Where a drone's motor leads enter its electronics bay, splashes (IP24) must stay out.

- The opening is a slot in a 1.8 mm nylon wall, open at the bottom. It is 16.5 mm wide there, 14.9 at the top and 9.5 high, with 2 mm top corners.
- The wall belongs to a cover that is lowered over the leads onto a flat metal plate, and must lift off again.
- Measured from the slot's lower rear corner, six 2 mm leads pass at 3, 6.5 and 10 mm along, at heights of 3.5 and 7 mm. Their ends are bare until they are soldered inside.
- One thin lead, up to 1.5 mm, passes at 13.5 mm along and 7 mm high. It may already carry its plug.
- The opposite flank has the mirror image of this slot.
- -29 to +49 °C. Two per aircraft, 600 a year.

Since the cover comes down over leads already in place, the seal stays on the plate, its lower edge glued down with silicone adhesive, and the slot closes onto it. I laser-cut it from 2.5 mm silicone sheet, which stays soft at -29 °C. It is flat and the same from both faces, so turned over it fits the opposite flank.

The outline is 0.6 mm larger than the slot at the sides and top. The slot's edge sinks that far into the rubber, and its taper guides it on. The sheet is thicker than the 1.8 mm wall and stands 0.35 mm proud on each face.

Six 2 mm holes fit the motor leads closely, with 1.5 mm of rubber between them; the leads are threaded before soldering. The thin lead has a 1.8 mm hole, at least 0.3 mm wider than the lead, so sealant fills the gap. If it carries a plug it can't be threaded, so a knife slit opens that hole to the edge, and sealant closes the slit too.

The part in CadQuery (millimetres):

```python
"""Lead seal. Drawn before the cover squeezes it; the slot's lower rear corner lies at x = 50.5, y = 0.
A thin lead with a plug goes in through a slit, cut by knife and not drawn, which sealant closes."""

import cadquery as cq

CORNER_R = 2
LEAD_SLOT_Y, LEAD_SLOT_H, LEAD_SLOT_TAPER = (50.5, 67), 9.5, 0.8  # the arms' leads enter here, through a seal
SEAL_T, SEAL_SQUEEZE = 2.5, 0.6  # the edge of the slot sinks so far into it
SEAL_Y, SEAL_PITCH, SEAL_ROWS = 57, 3.5, {1: 3.5, -1: 7}  # a row of holes for the front motor, and one for the rear
THIN_LEAD_HOLE, THIN_LEAD_HOLE_D = (SEAL_Y + 2 * SEAL_PITCH, SEAL_ROWS[-1]), 1.8
LEAD_D = 2


def lead_slot(depth, grow=0):
    """Seen from the side: x runs forward, y up."""
    back, front, top = LEAD_SLOT_Y[0] - grow, LEAD_SLOT_Y[1] + grow, LEAD_SLOT_H + grow
    return (
        cq.Workplane("XY")
        .polyline([(back, 0), (front, 0), (front - LEAD_SLOT_TAPER, top), (back + LEAD_SLOT_TAPER, top)])
        .close()
        .extrude(depth)
        .edges("|Z")
        .edges(">Y")
        .fillet(CORNER_R + grow)
    )


seal = (
    lead_slot(SEAL_T, SEAL_SQUEEZE)
    .faces(">Z")
    .workplane(origin=(0, 0, 0))
    .pushPoints([(SEAL_Y + k * SEAL_PITCH, z) for k in (-1, 0, 1) for z in SEAL_ROWS.values()])
    .hole(LEAD_D)
    .pushPoints([THIN_LEAD_HOLE])
    .hole(THIN_LEAD_HOLE_D)
)

result = seal
```
